We need the last housing of a small robot arm. It tilts in the forearm's fork and carries the drive that turns the tool. Measure from the tilt axis: y to the left, x forward.
- Fork: 77 mm between its cheeks; its saddle stands 59 mm behind the axis, with a Ø30 plug 1.2 mm proud. From 17 mm above and below the axis it slopes back, 39 mm in 43 mm.
- Tilt reducer, from the left: body Ø50 with a 50 × 58 × 4 lip seal; output face Ø34 at y = 28, twelve M2.5 on 22 mm, a 2 mm dowel on 29 mm.
- Idle side: bearing 40 × 52 × 7, and a fixed Ø4 stop pin at 33.5 mm radius, whose end lies at y = −35.5. Untilted, the pin lies 35° above −x; the housing tilts 125° each way.
- Tool drive: a Ø71 ring seats at x = 53 with a Ø62 spigot 3 mm long; eight M3 on 56 mm. Its motor, 40 square and Ø46 over corners, reaches back to x = −13 with its plug.
- Tilt torque 4.8 N m held, 19 N m peak. IP54.
- Quantity: 300 a year.

A motor 40 mm square has to lie across the tilt axis, between a reducer and a bearing. That makes a hollow barrel with small mouths, which a sand core forms and a cutter can't. A356 with 4.5 mm walls is cast on its side, then bored on both flanks and at the nose.

The barrel is 75 mm wide, 1 mm clear of each cheek. The reducer's output sits in a 1.5 mm pilot on a 6 mm web, spot-faced to 4.5 mm under the screws. Its cast back at y = 22 passes the motor by 2 mm, and the 2.5 mm screw heads pass it by 1 mm. At peak each output screw takes 19 / (12 × 0.011) = 144 N.

The idle wall is 9.5 mm thick, for the bearing and a stop groove 4.8 mm wide and 3 mm deep. The groove's ends stop the tilt, and 5 mm of metal parts it from the bearing.

The nose seat is 3.3 mm deep for the 3 mm spigot, so the ring bears on the nose's face.

The part in build123d (millimetres):

```python
"""Wrist."""

import math
from dataclasses import dataclass
from functools import cache
from build123d import *

UPPER_ARM = 220
FOREARM_X = 236
FOREARM_Z = 30
J3_SET = round(math.degrees(math.atan(FOREARM_Z / FOREARM_X)), 1)  # the forearm's dip, in degrees, when the tilt axis is level with the elbow's; only the elbow's stop uses it
RANGE = {"J1": (-175, 175), "J2": (-110, 110), "J3": (-220, 40), "J4": (-185, 185), "J5": (-125, 125), "J6": (-360, 360)}
X, Y, Z, ORIGIN = Vector(1, 0, 0), Vector(0, 1, 0), Vector(0, 0, 1), Vector(0, 0, 0)
WALL = 4.5
STOCK = 1.5
LEAD_IN, PILOT_DEPTH, WEB = 0.5, 1.5, 4.5  # chamfer of each seat, depth of a pilot, web under output screws
IDLE_PRESS = 0.025
PITCH = {2.5: 0.45, 3: 0.5, 4: 0.7, 5: 0.8, 10: 1.5}
CLEAR = {2.5: 2.9, 3: 3.4, 4: 4.5, 5: 5.5}
SINK = {2.5: 5, 3: 6, 4: 8, 5: 10}  # counterbores
DOWEL_PLAY = 0.05
BUFFER_D = 14
STOP_PLAY = 0.2
NECK_X = 88.5
NECK_R = 37
ELBOW_LEAN = 17  # the first section leans back, so that the elbow's top leaves its barrel on a tangent
ELBOW_ROWS = [(0, 44, -49.4, 49.4, 12, 12, -0.5), (8, 44, -46.8, 51.7, 11.5, 11.3, -0.5), (22, 44, -40.6, 55.6, 10, 8.5, -0.5), (38, 43.5, -28.4, 60.4, 7.3, 4.4, -0.5),
              (50, 42, -17.5, 63.6, 4.4, 2.9, -0.3), (62, 39.3, -10.9, 66, 2.9, 2.3, 0), (75, 37.4, -7.8, 66.8, 2.2, 2.05, 0),
              (NECK_X, NECK_R, FOREARM_Z - NECK_R, FOREARM_Z + NECK_R, 2, 2, 0)]
NOSE_X = 53
RING_D = 71
WRIST_ROWS = [(0, 42, -38.6, 38.6, 12, 12, -0.3), (12, 42, -38.3, 38.3, 10, 10, -0.3), (26, 41.5, -37.5, 37.5, 6, 6, -0.2), (37, 39, -36.8, 36.8, 3.2, 3.2, 0),
              (45, 36.8, -36.2, 36.2, 2.3, 2.3, 0), (NOSE_X, RING_D / 2, -RING_D / 2, RING_D / 2, 2, 2, 0)]


@dataclass(frozen=True)
class Gear:
    """A housed strain wave unit, with a crossed roller bearing at its output."""
    size: int
    rated: float  # N m
    peak: float
    body: float
    flange: float
    thick: float
    circle: float  # of the M3 flange screws
    count: int
    reach: float  # from the flange's seat to the output face
    output: float
    out_circle: float
    out_count: int
    out_thread: float
    dowel: float  # in the output, midway between two screws
    dowel_circle: float
    cup: float  # diameter of the flexspline
    cup_depth: float
    pilot: float  # recess in the input face
    grams: tuple  # housing, flexspline, wave generator
    start: float = 15  # angle of the first flange screw
    keyed: bool = True  # the wave generator sits on a key, or else on a flat
    series: str = "flat housed"


@dataclass(frozen=True)
class Motor:
    """A servo motor with its drive and a multi-turn absolute encoder in the same case."""
    watts: int
    torque: float  # N m
    length: float
    grams: tuple  # case, rotor
    brake: float = 0  # N m
    frame: float = 40
    corners: float = 46
    pilot: float = 22  # with 4 x M3 on 32, as on 42 mm brushless motors; J2 has the flange of NEMA 23
    circle: float = 32
    thread: float = 3
    shaft: float = 8
    shaft_length: float = 24
    bore: float = 0
    waist: float = 0  # across the corners behind the flange, where that is less
    sockets: tuple = ((6, 0, 0), (-6, 0, 180))  # in and out, in the rear face: x, y, and the way the cable leaves


@dataclass(frozen=True)
class Stop:
    """A cap screw that is drawn tight on a boss of the right cheek; its end runs in a groove of the link."""
    thread: float
    length: float
    reach: float  # into the groove
    radius: float  # from the joint's axis
    boss: float
    buffered: bool

    groove = property(lambda s: s.thread + 0.8)


@dataclass(frozen=True)
class Fork:
    """A joint in a fork: reducer, belt and motor in the left cheek, a bearing on a hollow stub in the right one."""
    name: str
    gear: Gear
    axis: tuple  # x, z in the fork
    gap: float  # half the width between the cheeks
    seam: float  # half the width over the cheeks
    teeth: int  # of the belt
    heading: float  # from the axis to the motor
    turn: float  # of the motor about its shaft
    ears: tuple  # screws of the motor plate, along and across
    clip: float  # from the axis to the cable clip
    screws: tuple  # of the cover: x, z, and the height of the head's seat
    thread: float
    stop: Stop

    stop_angle = property(lambda s: s.heading - 35)
    stop_top = property(lambda s: s.centre + toward(s.stop_angle) * s.stop.radius - Y * (s.flank - s.stop.reach + s.stop.length))
    motor = property(lambda s: MOTORS[s.name])
    slide = property(lambda s: s.turn - s.heading)  # the belt's direction, as the motor plate sees it
    flank = property(lambda s: s.gap - 1)  # half the width of the link inside
    seat = property(lambda s: s.gap + CHEEK)
    floor = property(lambda s: s.seat + STOCK)
    input_face = property(lambda s: s.seat + s.gear.thick)
    output_face = property(lambda s: s.seat - s.gear.reach)
    motor_face = property(lambda s: s.input_face - 5)
    centres = property(lambda s: (s.teeth - PULLEY_TEETH) * BELT_PITCH / 2)
    centre = property(lambda s: Vector(s.axis[0], 0, s.axis[1]))
    motor_centre = property(lambda s: s.centre + toward(s.heading) * s.centres)


GEAR_20 = Gear(20, 28, 57, 62, 74, 8, 68, 12, 21.5, 46, 28, 8, 4, 4, 38, 50, 18, 54, (290, 160, 85))
GEAR_14 = Gear(14, 5.4, 19, 50, 62, 5, 56, 8, 16, 34, 22, 12, 2.5, 2, 29, 35, 12.5, 40, (180, 70, 35), 22.5, False)
MOTORS = {"J1": Motor(100, 0.32, 68, (380, 70)), "J2": Motor(200, 0.64, 100, (1000, 180), 1, 57, 74, 38.1, 66.7, 4, waist=62),
          "J3": Motor(100, 0.32, 102, (560, 80), 0.4), "J4": Motor(50, 0.16, 58, (280, 50), shaft=15, shaft_length=18, bore=12, sockets=((12.5, -7.5, 0), (12.5, 7.5, 0))),
          "J5": Motor(50, 0.16, 58, (300, 45)), "J6": Motor(30, 0.1, 56, (270, 40), shaft_length=17)}
BELT_PITCH = 3
PULLEY_TEETH = 30
CHEEK = 5.5
IDLE_BEARING = (40, 52, 7)
SEAL_W, SEAL_H = 4, 4  # radial seals round the reducers
LARGE_STOP, SMALL_STOP, IDLE_WALL = Stop(10, 20, 5, 37, 20, True), Stop(4, 12, 2, 33.5, 11, False), 9.5  # the link's wall that holds bearing and groove
ADAPTER_SPIGOT = 3
MOTOR_WAY = 48
NECK_FLOOR = 7
J3 = Fork("J3", GEAR_20, (0, UPPER_ARM), 40.5, 57, 118, -95, 40, ((-26.5, -8), (26.5, -8), (0, -26.5)), 47,
          ((36.5, 195, 5.6), (-32.3, 249, 5.6), (-56.7, 98, 5.6), (15.7, 96, 5.6)), 3, LARGE_STOP)
J5 = Fork("J5", GEAR_14, (0, 0), 38.5, 51, 87, 180, 90, ((-26, -10), (-26, 10), (26, 10), (26, -10)), 42,
          ((0, 35, 5.6), (-86, 35, 5.6), (-86, -35, 5.6), (0, -35, 5.6)), 2.5, SMALL_STOP)


def toward(angle):
    """A direction in the side view, from forward toward up."""
    return Vector(math.cos(math.radians(angle)), 0, math.sin(math.radians(angle)))


def facing(at, way):
    """A place whose z axis points along way."""
    return Location(Plane(at, x_dir=Y if abs(way.X) > 0.5 else X, z_dir=way))


def around(at, way, circle, angles):
    return [(facing(at, way) * Rot(0, 0, a) * Pos(circle / 2, 0, 0)).position for a in angles]


def even(count, start=0):
    return [start + 360 * k / count for k in range(count)]


def side(y):
    """The sketch plane of the side view, at y."""
    return Plane.XZ.offset(-y)


def smooth(rows, count):
    """Rows at even steps of their first column, on curves that pass through the given ones and never overshoot them."""
    steps = [b[0] - a[0] for a, b in zip(rows, rows[1:])]
    rates = [[(v - u) / h for u, v in zip(a, b)] for a, b, h in zip(rows, rows[1:], steps)]
    slopes = [rates[0], *([2 * p * q / (p + q) if p * q > 0 else 0 for p, q in zip(a, b)] for a, b in zip(rates, rates[1:])), rates[-1]]
    out = []
    for i in range(count):
        s, k = i * sum(steps) / (count - 1), 0
        while k < len(steps) - 1 and s > steps[k]:
            s, k = s - steps[k], k + 1
        t, h = s / steps[k], steps[k]
        out.append([(1 + 2 * t) * (1 - t) ** 2 * a + t * (1 - t) ** 2 * h * p + t * t * (3 - 2 * t) * b + t * t * (t - 1) * h * q
                    for a, b, p, q in zip(rows[k], rows[k + 1], slopes[k], slopes[k + 1])])
    return out


def barrel_ended(sections, centre, end=-1):
    """A loft whose section at one end is swung half round the joint's axis."""
    body, last = Solid.make_loft(sections), Face(sections[end])
    half = last.split(Plane(centre, z_dir=Y.cross(last.normal_at())))
    barrels = [Solid.revolve(half, 180, Axis(centre, way)) for way in (Y, -Y)]
    return body.fuse(max(barrels, key=lambda b: (b.center() - body.center()).length))


def slab(low, high):
    """All that lies between two values of y."""
    return Solid.make_box(800, high - low, 800, Plane((-400, low, -400)))


def oval(x, half, bottom, top, below, above, hollow, wall=0, draft=0):
    """A section across x, between an ellipse and a rectangle. draft: the slope that a pattern has from y = 0."""
    half, high, halves = half - wall, (top - bottom) / 2 - wall, []
    for s in (1, -1):
        points = []
        for k in range(25):
            cos, sin = math.cos(math.pi * k / 24), math.sin(math.pi * k / 24)
            full = above if cos > 0 else below
            r = (abs(cos) ** full + abs(sin) ** full) ** (-1 / full)
            y = half * r * sin
            dip = hollow * math.cos(math.pi / 2 * min(y / J5.gap, 1)) ** 2 + draft * (y - half / 2)
            points.append(Vector(x, s * y, (top + bottom) / 2 + (high - dip) * r * cos))
        ways = [Vector(0, s * end, -draft) * (half * math.pi / 24) for end in (1, -1)]
        halves.append(Edge.make_spline(points, ways, parameters=list(range(25)), scale=False))
    return Wire(halves)


def oval_body(rows, count, end, wall=0, draft=0):
    sections = []
    for row in smooth(rows, count):
        lean = ELBOW_LEAN * (1 - row[0] / NECK_X) ** 2 if rows is ELBOW_ROWS else 0
        sections.append(oval(*row, wall, draft).rotate(Axis(X * row[0], -Y), lean))
    return barrel_ended(sections, ORIGIN, end)


@cache
def wrist_skin(stock=0, draft=0):
    return oval_body(WRIST_ROWS, 12, 0, draft=draft) & slab(-J5.flank - stock, J5.flank + stock)


def turned(profile):
    """A solid of revolution about z, from corners (diameter, z) or (diameter, z, chamfer)."""
    return Solid.revolve(Face(Wire.make_polygon([(d / 2, 0, z) for d, z in chamfered(profile)])), 360, Axis.Z)


def chamfered(profile):
    points = []
    for before, (d, z, *cut), after in zip(profile[-1:] + profile, profile, profile[1:] + profile[:1]):
        ways = [Vector((p[0] - d) / 2, p[1] - z).normalized() * cut[0] for p in (before, after)] if cut else [ORIGIN]
        points += [(d + 2 * way.X, z + way.Y) for way in ways]
    return points


@dataclass
class Holes:
    """Like holes in a face that looks along way: drilled, tapped, reamed, or sunk with a flat floor or a cone."""
    name: str
    way: Vector
    at: list
    d: float
    depth: float
    kind: str = "drill"
    above: float = 0  # how far the metal may stand over the mouths

    @property
    def run_out(self):
        return 3 * PITCH[self.d] if self.kind == "tap" else 1

    def cutters(self):
        profile = [(0, self.above), (self.d, self.above), (self.d, -self.depth), (0, -self.depth)]
        if self.kind == "countersink":
            profile = [(0, 0), (self.d, 0), (0, -self.d / 2)]
        elif self.kind in ("tap", "ream"):
            core, end = self.d - (PITCH[self.d] if self.kind == "tap" else 0.2), -self.depth - self.run_out
            profile[3:] = [(core, -self.depth), (core, end), (0, end - 0.18 * core)]
        cutter = turned(profile)
        return [facing(p, self.way) * cutter for p in self.at]

    def threads(self):
        return [{"male": False, "d": self.d, "pitch": PITCH[self.d], "from": p, "to": p - self.way * self.depth} for p in self.at]


@dataclass
class Seat:
    """A stepped bore: steps are (diameter, depth) from the mouth inward; fits are the diameters that are bored H7, with a lead-in; the bearing's is N7, and drawn in the middle of it."""
    name: str
    way: Vector
    at: Vector
    steps: tuple
    fits: tuple = ()
    above: float = 0

    def cutters(self):
        profile, mouth = [(0, self.above)], 0
        for d, depth in self.steps:
            lead = LEAD_IN * (d in self.fits)
            corners = [(d + 2 * lead, self.above)] * bool(self.above and not mouth) + [(d + 2 * lead, -mouth)] + [(d, -mouth - lead)] * bool(lead)
            profile, mouth = profile + corners + [(d, -depth)], depth
        return [facing(self.at, self.way) * turned(profile + [(0, -mouth)])]


def machine(*features):
    """Cuts the features from the part that is being built."""
    add([cutter for feature in features for cutter in feature.cutters()], mode=Mode.SUBTRACT)


def rod(at, way, d, length):
    return Solid.make_cylinder(d / 2, length, Plane(at, z_dir=way))


def prism(face, low, high):
    """A face of the side view, drawn out from y = low to high."""
    return Solid.extrude(Pos(0, low - face.center().Y, 0) * face, Y * (high - low))


def hub_seats(fork):
    """On the left a cup for seal and reducer, with the output's pilot; on the right the bearing's seat, and through it a spot face for the output screws."""
    gear, deep, (_, outside, wide) = fork.gear, fork.flank - fork.output_face, IDLE_BEARING
    seal = gear.body + 2 * SEAL_W
    return (Seat(f"{fork.name} output", Y, Y * fork.flank, ((seal, SEAL_H), (gear.body + 2, deep - PILOT_DEPTH), (gear.output, deep)), (seal, gear.output)),
            Seat(f"{fork.name} bearing", -Y, -Y * fork.flank, ((outside - IDLE_PRESS, wide), (outside - 4, IDLE_WALL + 1)), (outside - IDLE_PRESS,)),
            Seat("spot face for the output screws", -Y, Y * (fork.output_face - WEB - STOCK), ((gear.out_circle + SINK[gear.out_thread], STOCK),), above=1))


def output_holes(gear, face, way, depth=WEB + STOCK + 1):
    return Holes("output screws", way, around(face, way, gear.out_circle, even(gear.out_count)), CLEAR[gear.out_thread], depth)


def dowel_point(gear):
    """On the output's face, as the reducer sees it."""
    return around(Z * (gear.thick + gear.reach), Z, gear.dowel_circle, [180 / gear.out_count])[0]


def dowel_hole(gear, unit, depth):
    """In what sits on the output of a reducer that lies at unit."""
    return Holes("dowel", -Plane(unit).z_dir, [(unit * Pos(dowel_point(gear))).position], gear.dowel + DOWEL_PLAY, depth, "ream")


def hub_holes(fork):
    return output_holes(fork.gear, Y * fork.output_face, Y), dowel_hole(fork.gear, facing(Y * fork.input_face, -Y), WEB + STOCK + 1)


def stop_arc(fork):
    """The angles of the groove's ends, as the link sees them: the ends of the stop screw's run or, further on, the middles of the buffers."""
    stop = fork.stop
    further = math.degrees(2 * math.asin(((stop.thread + BUFFER_D) / 2 + STOP_PLAY) / (2 * stop.radius))) * stop.buffered
    return [fork.stop_angle + end + J3_SET * (fork is J3) + s * further for end, s in zip(RANGE[fork.name], (-1, 1))]


def buffer_points(fork):
    return [toward(angle) * fork.stop.radius - Y * fork.flank for angle in stop_arc(fork)] * fork.stop.buffered


def hub_walls(fork, radius):
    """The metal round a link's seats, which its core leaves standing. In the elbow the web is a boss, so that the J4 motor passes."""
    web, floor = Y * (fork.output_face - WEB - STOCK), Y * (fork.output_face + PILOT_DEPTH - WALL)
    left = [rod(floor, Y, 2 * radius, 40), rod(web, Y, fork.gear.output + WALL, 40)] if fork is J3 else [rod(web, Y, 2 * radius, 40)]
    return [*left, rod(Y * (IDLE_WALL - fork.flank), -Y, 2 * max(radius, fork.stop.radius + WALL), 20)]


def stop_groove(fork):
    start, end = stop_arc(fork)
    with BuildSketch(side(-fork.flank)) as groove:
        with BuildLine():
            outer, inner = (CenterArc((0, 0), fork.stop.radius + s * fork.stop.groove / 2, start, end - start) for s in (1, -1))
            TangentArc(outer @ 1, inner @ 1, tangent=outer % 1)
            TangentArc(outer @ 0, inner @ 0, tangent=-(outer % 0))
        make_face()
        if fork.stop.buffered:
            with Locations(*[(p.X, p.Z) for p in buffer_points(fork)]):
                Circle(BUFFER_D / 2)
    return groove.sketch.face()


def machine_hub(fork):
    add(prism(stop_groove(fork), -fork.flank - 1, fork.stop.reach + 1 - fork.flank), mode=Mode.SUBTRACT)
    machine(*hub_seats(fork))
    machine(*hub_holes(fork))


def motor_seat(name, face, depth, rebate=()):
    """The mouth of a link that takes a coaxial drive: a pilot for the adapter, a way for the motor, and threads in the floor between."""
    floor = around(face - X * depth, X, GEAR_14.circle, even(GEAR_14.count, GEAR_14.start))
    return (Seat(name, X, face, (*rebate, (GEAR_14.flange, depth), (MOTOR_WAY, depth + NECK_FLOOR + 1)), (GEAR_14.flange,)),
            Holes(name, X, floor, 3, NECK_FLOOR + 1, "tap"))


def barrel_room(rows, count, fork, radius, end):
    """The core of elbow or wrist, up to x = end."""
    with BuildPart() as room:
        add(oval_body(rows, count, 0, WALL))
        add(Solid.make_box(200, 2 * (fork.flank - WALL), 400, Plane((end - 200, WALL - fork.flank, -200))), mode=Mode.INTERSECT)
        add(hub_walls(fork, radius), mode=Mode.SUBTRACT)
    return room.part


J6_SEAT = motor_seat("J6 drive", X * NOSE_X, ADAPTER_SPIGOT + 0.3)


def wrist_room():
    return barrel_room(WRIST_ROWS, 12, J5, 37, NOSE_X - ADAPTER_SPIGOT - NECK_FLOOR)


with BuildPart() as wrist:
    add(wrist_skin())
    add(wrist_room(), mode=Mode.SUBTRACT)
    machine_hub(J5)
    machine(*J6_SEAT)

result = wrist.part
```
